Wheel centres for a toy crawling robot, 200,000 a year, pushed by hand onto 2 mm steel axles with knurled ends. Measured inward from the axle's end, a rubber band runs round one axle between 8.2 and 9.5 mm. On the other axle the plywood side plate begins at 10 mm and a battery holder beside the tyre at 9 mm; that axle floats sideways, and the wheel centre must meet the plywood before the tyre touches the holder. The soft tyre is 7.8 mm wide, with its inner edge 6 mm in from the axle's end. Its bore is 23.5 mm for 6.8 mm, then a lip of 19.5 mm on the outer side. Each wheel carries up to 3 N and must run true and stay on. It should look like a car wheel.

Running true on 2 mm wire needs a long seat, so the bore is 8 mm deep: 6 mm within the wheel and 2 mm in a nose behind it. The nose ends 8 mm from the axle's end, just clear of the band. On the floating axle it meets the plywood after 2 mm, when the tyre still has 1 mm to the holder.

The first 4 mm of bore is 2.1 mm wide and guides the axle; the last 4 mm is 1.98 mm and grips it. PP is tough enough for that press fit and cheap to mould.

A 24 mm drum and a 20 mm rim are each 0.5 mm over the tyre's bores, so it holds by stretch, and the step between them stops its lip. The drum is hollow with a 1 mm wall and a 1.1 mm web, stiffened by five ribs behind the spokes. Five framed windows make forked spokes in front of a mock brake disc. All of it opens along the axle, so the mould needs no slides.

CAD program (CadQuery, mm):

```python
"""Hub. Its origin is on the axle's centre line at the tyre's inner edge, 6 mm in from the axle's end; z points outward, toward that end."""

from math import radians, tan
import cadquery as cq

PUSH_BORE, LEAD_IN = 1.98, 0.3  # the wheel goes on with about 40 N
AXLE_GRIP = 4
AXLE_GUIDE = 2.1
DRAFT = 0.6  # of the mouldings
DRUM_D, DRUM_WALL, DRUM_L, HUB_WEB = 24, 1, 6.8, 1.1
RIM_D, RIM_WALL, HUB_W = 20, 1.2, 8
HUB_BOSS_D, HUB_RIB, HUB_RIB_H, AXLE_DEPTH = 4.4, 1.1, 3, 6
HUB_NOSE = 2  # the boss meets the plywood while the tyre is still 1 clear of the holder
SPOKES, SPOKE_RIB, SPOKE_TOP = 5, 0.95, 7.7
HUB_WINDOW = [(3.5, 0.7), (6.4, 2.8), (8.3, 1.4)]  # one side, from the centre outward
CAP_D, STUD_D, STUD_R = 2.2, 0.9, 1.85
DISC_D, DISC_TOP, PIT_D, PIT_DEPTH, PITS = 13, 6.5, 0.5, 0.1, [(4.5, 0), (5.6, 1), (5.6, -1)]  # the mock brake disc behind the spokes
SLOPE = tan(radians(DRAFT))


def push_seat(body, depth, grip, guide):
    """A blind bore that guides a 2 mm shaft all the way and is tight only at the bottom."""
    body = body.faces("<Z").workplane().hole(PUSH_BORE, depth)
    return body.faces("<Z").workplane().cskHole(guide, PUSH_BORE + 2 * LEAD_IN, 90, depth - grip)


def around(body, start=0):
    """One copy of the body per spoke, turned about the axle."""
    copies = cq.Workplane("XY")
    for i in range(SPOKES):
        copies = copies.add(body.rotate((0, 0, 0), (0, 0, 1), start + i * 360 / SPOKES))
    return copies.combine()


def hub_windows(z, height, frame=0):
    window = (
        cq.Workplane("XY", origin=(0, 0, z))
        .polyline([(x, -y) for x, y in HUB_WINDOW] + HUB_WINDOW[::-1])
        .close()
    )
    if frame:
        window = window.offset2D(frame, "intersection")
    return around(window.extrude(height))


drum, rim, back = DRUM_D / 2, RIM_D / 2, DRUM_L - HUB_WEB

# axle boss, web, drum and rim
hub = (
    cq.Workplane("XZ")
    .polyline([
        (0, -HUB_NOSE), (HUB_BOSS_D / 2, -HUB_NOSE), (HUB_BOSS_D / 2 + (back + HUB_NOSE) * SLOPE, back),
        (drum - DRUM_WALL - back * SLOPE, back), (drum - DRUM_WALL, 0), (drum, 0), (drum - DRUM_L * SLOPE, DRUM_L), (rim, DRUM_L), (rim, HUB_W),
        (rim - RIM_WALL, HUB_W), (rim - RIM_WALL, DRUM_L), (CAP_D / 2, DRUM_L), (CAP_D / 2, SPOKE_TOP), (0, SPOKE_TOP),
    ])
    .close()
    .revolve(360, (0, 0), (0, 1))
    .faces(">Z").edges().fillet(LEAD_IN)
)

# ribs behind the spokes
rib = (
    cq.Workplane("XY", origin=(0, 0, back))
    .center(drum / 2, 0)
    .rect(drum - 1.5 * DRUM_WALL, HUB_RIB)
    .extrude(-HUB_RIB_H, taper=DRAFT)
)
hub = hub.union(around(rib, 180 / SPOKES))

# each window has a raised frame; two frames make a forked spoke
frames = hub_windows(DRUM_L, SPOKE_TOP - DRUM_L, SPOKE_RIB).intersect(
    cq.Workplane("XY").circle(rim - RIM_WALL / 2).extrude(2 * HUB_W)
)
hub = hub.union(frames)

studs = (
    cq.Workplane("XY", origin=(0, 0, DRUM_L))
    .polarArray(STUD_R, 180 / SPOKES, 360, SPOKES)
    .circle(STUD_D / 2)
    .extrude((SPOKE_TOP - DRUM_L) * 2 / 3)
)
hub = hub.union(studs)

hub = hub.cut(hub_windows(DISC_TOP, HUB_W))

# the windows are open beyond the disc
disc = cq.Workplane("XY").circle(DISC_D / 2).extrude(3 * HUB_W)
hub = hub.cut(hub_windows(back, HUB_W).cut(disc))

pits = (
    cq.Workplane("XY", origin=(0, 0, DISC_TOP))
    .pushPoints(PITS)
    .circle(PIT_D / 2)
    .extrude(-PIT_DEPTH)
)
hub = hub.cut(around(pits))

hub = push_seat(hub, AXLE_DEPTH + HUB_NOSE, AXLE_GRIP, AXLE_GUIDE)

result = hub
```
